Each side of a knee brace holds the calf with a stiff shell. Sizes are from the middle of its outer face, where the strut's carrier sits.

- Carrier: four 4 mm rivets, 7 mm to each side, 32 mm above and below.
- Outer side of the leg: a buckle 34 × 31 mm, its middle 43.3 mm forward and 6.3 mm toward the leg, tilted 32°. Its two 3 mm rivets stand 7 mm from that middle toward the strut, 11 mm apart.
- Those rivets also hold the end of a strap 50 × 1.5 mm, which must lie under the buckle's seat and come out beside the strut.
- Inner side: a hook patch 50 mm wide takes the buckle's place. One mould must serve both sides.
- Loads: 111 N fore and aft, 150 N from the strap.
- A soft pad lines it; sweat and damp air.
- 4,000 a year.

A shell that bends a little with the calf spreads its load better than a rigid one, so this is plain nylon, 1.5 mm thick. It is 78 mm high and about 110 mm wide. From a flat 24 mm wide at the strut it curves at 62 mm radius through 44° each way.

The front wing carries a raised band, 55 mm high and 1.8 mm proud, as the buckle's flat seat. The strap's end lies under it and leaves through a slot 52 mm high beside the strut. Slot and hollow open toward the leg, so the mould needs no slide.

Shape and rivet pattern allow the shell to be turned over for the inner side. The buckle's two holes are drilled in every shell, and the hook patch covers them there.

Nylon grows in damp air, so one row of carrier holes is slotted by 1.2 mm.

The part in CadQuery (millimetres):

```python
"""Calf shell."""

import math
import cadquery as cq

DRAFT = 1
SHUT_OFF = 3
RIVET_X = 7
CUFF = dict(r=62, shell=44, corner=15)
BUCKLE_AT, BUCKLE_X = 32, 3  # angle on the front wing and shift along it
SHELL_H, SHELL_T, SHELL_FLAT, SHELL_RIVET_Z = 78, 1.5, 12, 32
SHELL_SLOT = 1.2  # one row of holes is slotted, as nylon grows in damp air
SEAT_W, SEAT_END, SEAT_LIFT, SEAT_SLOPE = 55, 13, 1.8, 20  # the raised band that carries the buckle: its end behind the buckle's middle, its height over the wing
SEAT_SLOT_X, SEAT_SLOT_W = -23, 52  # between band and strut, the slot through which the strap goes under the band
BASE_L = 34
BASE_RIVETS = [(7, -5.5), (7, 5.5)]
RIVET_PLAY = 0.2
LONG_RIVET_D = 4
BUCKLE_RIVET_D = 3
RIVET_HOLE = LONG_RIVET_D + RIVET_PLAY
BUCKLE_HOLE = BUCKLE_RIVET_D + RIVET_PLAY


def sin(a): return math.sin(math.radians(a))


def cos(a): return math.cos(math.radians(a))


def tan(a): return math.tan(math.radians(a))


def pair(y):
    return [(-RIVET_X, y), (RIVET_X, y)]


def walk(run):
    """The point and heading at the start, middle and end of each step."""
    (x, y), heading, steps = run
    for step in steps:
        states = []
        for f in (0, 0.5, 1):
            if isinstance(step, tuple):
                r, h = math.copysign(step[0], step[1]), heading + f * step[1]
                states.append((x + r * (sin(h) - sin(heading)), y - r * (cos(h) - cos(heading)), h))
            else:
                states.append((x + f * step * cos(heading), y + f * step * sin(heading), heading))
        x, y, heading = states[-1]
        yield states


def end_of(run):
    return list(walk(run))[-1][-1]


def beside(state, right, ahead=0):
    x, y, h = state
    return (x + right * sin(h) + ahead * cos(h), y - right * cos(h) + ahead * sin(h))


def band(run, near, far):
    """The strip that lies from near to far on the right of a run."""
    steps = list(zip(run[2], walk(run)))
    strip = cq.Workplane("XY").moveTo(*beside(steps[0][1][0], near))
    for step, (_, middle, end) in steps:
        if isinstance(step, tuple):
            strip = strip.threePointArc(beside(middle, near), beside(end, near))
        else:
            strip = strip.lineTo(*beside(end, near))
    strip = strip.lineTo(*beside(steps[-1][1][-1], far))
    for step, (start, middle, _) in reversed(steps):
        if isinstance(step, tuple):
            strip = strip.threePointArc(beside(middle, far), beside(start, far))
        else:
            strip = strip.lineTo(*beside(start, far))
    return strip.close()


def cuff_run(cuff, angle, wing):
    """Along the outer face of a shell from front to rear, and straight on for the length of a wing."""  # bent evenly, not to one wearer's leg
    half = [SHELL_FLAT, (cuff["r"], angle), wing]
    x, y, _ = end_of(((0, 0), 0, half))
    return (-x, y), -angle, [wing, half[1], 2 * SHELL_FLAT, half[1], wing]


def wing_line(cuff, angle):
    """The tangent to a shell's rear wing."""
    return end_of(((0, 0), 0, [SHELL_FLAT, (cuff["r"], angle)]))


def buckle_seat(cuff):
    """The middle of the buckle's underside, and its heading, on the shell's band."""
    x, y, _ = wing_line(cuff, BUCKLE_AT)
    return (*beside((-x, y, -BUCKLE_AT), SEAT_LIFT, BUCKLE_X), -BUCKLE_AT)


def seat_plane():
    """The face of a shell's raised band, at the middle of the buckle."""
    x, y, heading = buckle_seat(CUFF)
    return cq.Plane(
        origin=(x, y, 0),
        xDir=(cos(heading), sin(heading), 0),
        normal=(sin(heading), -cos(heading), 0),
    )


def seat_relief():
    """The slot beside the strut, and the hollow under the band."""
    deep, high = CUFF["r"] / 2, 8
    grow = deep * tan(SHUT_OFF)
    outline = (
        cq.Sketch()
        .rect(SEAT_SLOT_X + CUFF["r"] + 2 * grow, SEAT_SLOT_W + 2 * grow)
        .vertices()
        .fillet(3)
    )
    above = cq.Workplane(seat_plane()).workplane(offset=-SHELL_T).rect(300, 300).extrude(150)
    return (
        cq.Workplane("XZ", origin=((SEAT_SLOT_X - CUFF["r"]) / 2, deep, 0))
        .placeSketch(outline)
        .extrude(deep + high, taper=SHUT_OFF)
        .cut(above)
    )


def calf_shell_blank():
    x, y, _ = wing_line(CUFF, CUFF["shell"])
    run = cuff_run(CUFF, CUFF["shell"] + 8, 20)

    seat_deep = 3.5 * SHELL_T
    seat_l, seat_grow = SEAT_END + BASE_L / 2, seat_deep * tan(SEAT_SLOPE)
    seat = (
        cq.Workplane(seat_plane())
        .center((SEAT_END - BASE_L / 2) / 2, 0)
        .rect(seat_l, SEAT_W)
        .workplane(offset=-seat_deep)
        .rect(seat_l + 2 * seat_grow, SEAT_W + 2 * seat_grow)
        .loft()
        .cut(band(run, -4 * SHELL_T, -SHELL_T / 2).extrude(SHELL_H, both=True))
    )

    outline = cq.Sketch().rect(SHELL_H, 2 * x).vertices().fillet(CUFF["corner"])
    trim = (
        cq.Workplane("ZX", origin=(0, -SEAT_LIFT, 0))
        .placeSketch(outline)
        .extrude(y + 4 * SHELL_T, taper=DRAFT)
    )

    holes = cq.Workplane("XZ").pushPoints(pair(SHELL_RIVET_Z)).circle(RIVET_HOLE / 2).extrude(-SHELL_T)
    slots = (
        cq.Workplane("XZ")
        .pushPoints(pair(-SHELL_RIVET_Z))
        .slot2D(SHELL_SLOT + RIVET_HOLE, RIVET_HOLE, 90)
        .extrude(-SHELL_T)
    )

    return (
        band(run, -SHELL_T, 0)
        .extrude(SHELL_H, both=True)
        .union(seat)
        .intersect(trim)
        .cut(seat_relief())
        .cut(holes)
        .cut(slots)
    )


buckle_holes = (
    cq.Workplane(seat_plane())
    .pushPoints(BASE_RIVETS)
    .circle(BUCKLE_HOLE / 2)
    .extrude(-2 * SHELL_T)
)

result = calf_shell_blank().cut(buckle_holes)
```
